The dry box of a pool robot opens downward, and this piece closes it against 0.4 bar of water. Datum: the middle of the box's sealing face, z up into the box, in mm.

The box is 260 x 82 inside, with a flange of 291 x 112. A round rubber cord, 3 thick, lies in a groove 2.25 deep along a 266 x 88 rectangle with 10 mm corners. Twenty 3.5 screws: eight at 35 pitch along each of y ±51, and four at (±139.5, ±33).

A motor, 62 across, hangs in the middle down to z -16. Its brush holders span 92, turned 20° from x, down to z -12.5. At the -x end a gearmotor's flange, 60 wide, stands from x -129.2 to -121.2 and comes down to z 2. Frame pillars, 8.4 across, come up to the flange at (±141, ±47). A plastic screen lies below, its floor at z -23.5. Chlorinated water to 30 °C. 20,000 a year.

The lid must stay flat between its screws and not creep in warm water. Glass-filled PBT does that, and injection moulding forms the hollow for the motor.

Outside pressure helps: 0.04 MPa on 266 x 88 mm pushes the lid on with 940 N. The screws only have to squeeze the cord. The plate is 3.5 mm thick, with shallow ribs underneath.

In the middle a belly, 150 x 74 mm, drops to z -21.5. Its walls are 3 mm, which leaves 2.5 mm under the motor and 2 mm above the screen. As a clamped plate its floor sees about 12 MPa at 0.4 bar.

A low spigot, 1.5 mm high, stays 0.5 mm under the gearmotor's flange. It fits inside the box with 0.44 mm a side at its foot and centres the lid roughly; the screws, with 0.2 mm a side in their holes, draw it the rest of the way. The four corners are cut away to clear the pillars. The face opposite the cord is plain, so nothing crosses the seal.

The model, in CadQuery:

```python
"""Box lid. The box's sealing face, the brief's z 0, lies at z = 66 here."""

import math
import cadquery as cq

wall, rib = 3, 2.2
draft = 1
clear_d = {2.9: 3.2, 3.5: 3.9, 4.2: 4.6}
unit_bosses = [(x, y) for x in (-141, 141) for y in (-47, 47)]
box_l = 266
box_w = 88
box_z = 66
box_r = 10
box_flange = (291, 112)
box_lid_t = 3.5
box_screws = [(35 * (k - 3.5), y) for k in range(8) for y in (-51, 51)] + [(x, y) for x in (-139.5, 139.5) for y in (-33, 33)]
bulge, bulge_z = (150, 74), 44.5


def slope(degrees):
    return math.tan(math.radians(degrees))


def rect(w, l, r=0):
    sketch = cq.Sketch().rect(w, l)
    return sketch.vertices().fillet(r) if r else sketch


def slab(w, l, start, end, r=0, taper=0, at=(0, 0)):
    """A block, w x l at start, that narrows by its taper toward end."""
    step = abs(end - start) * slope(taper)
    near = rect(w, l, r)
    far = rect(w - 2 * step, l - 2 * step, r and max(r - step, 0.3))
    return (
        cq.Workplane("XY")
        .placeSketch(
            near.moved(cq.Location(cq.Vector(*at, start))),
            far.moved(cq.Location(cq.Vector(*at, end))),
        )
        .loft(ruled=True)
    )


under, (l, w) = box_z - box_lid_t, box_flange


def belly(depth):
    body = slab(bulge[0] - 2 * depth, bulge[1] - 2 * depth, under + depth * 1.5, bulge_z + depth, 16 - depth, 2)
    return body.faces("<Z").edges().fillet(5 - depth)


# clear of the chassis' bosses
corners = (
    cq.Workplane("XY", origin=(0, 0, under))
    .pushPoints([(x + math.copysign(5, x), y + math.copysign(5, y)) for x, y in unit_bosses])
    .rect(20.4, 20.4)
    .extrude(box_lid_t)
    .edges("|Z")
    .fillet(5)
)
lid = cq.Workplane("XY", origin=(0, 0, under)).rect(l, w).extrude(box_lid_t).cut(corners)

# spigot
spigot = slab(box_l - 2 * wall - 0.6, box_w - 2 * wall - 0.6, box_z - 1, box_z + 1.5, box_r - wall, 8).cut(
    slab(box_l - 2 * wall - 5, box_w - 2 * wall - 5, box_z - 2, box_z + 2, 5)
)
lid = lid.union(spigot)

for y in (-43, -24, -8, 8, 24, 43):
    lid = lid.union(slab(box_l, rib, under + 1, under - 3, 0, draft, (0, y)))
for x in (-box_l / 2 + 1, box_l / 2 - 1):
    lid = lid.union(slab(rib, 86, under + 1, under - 3, 0, draft, (x, 0)))

lid = lid.union(belly(0)).cut(belly(wall))

result = (
    lid.copyWorkplane(cq.Workplane("XY", origin=(0, 0, box_z)))
    .pushPoints(box_screws)
    .hole(clear_d[3.5], box_lid_t)
)
```
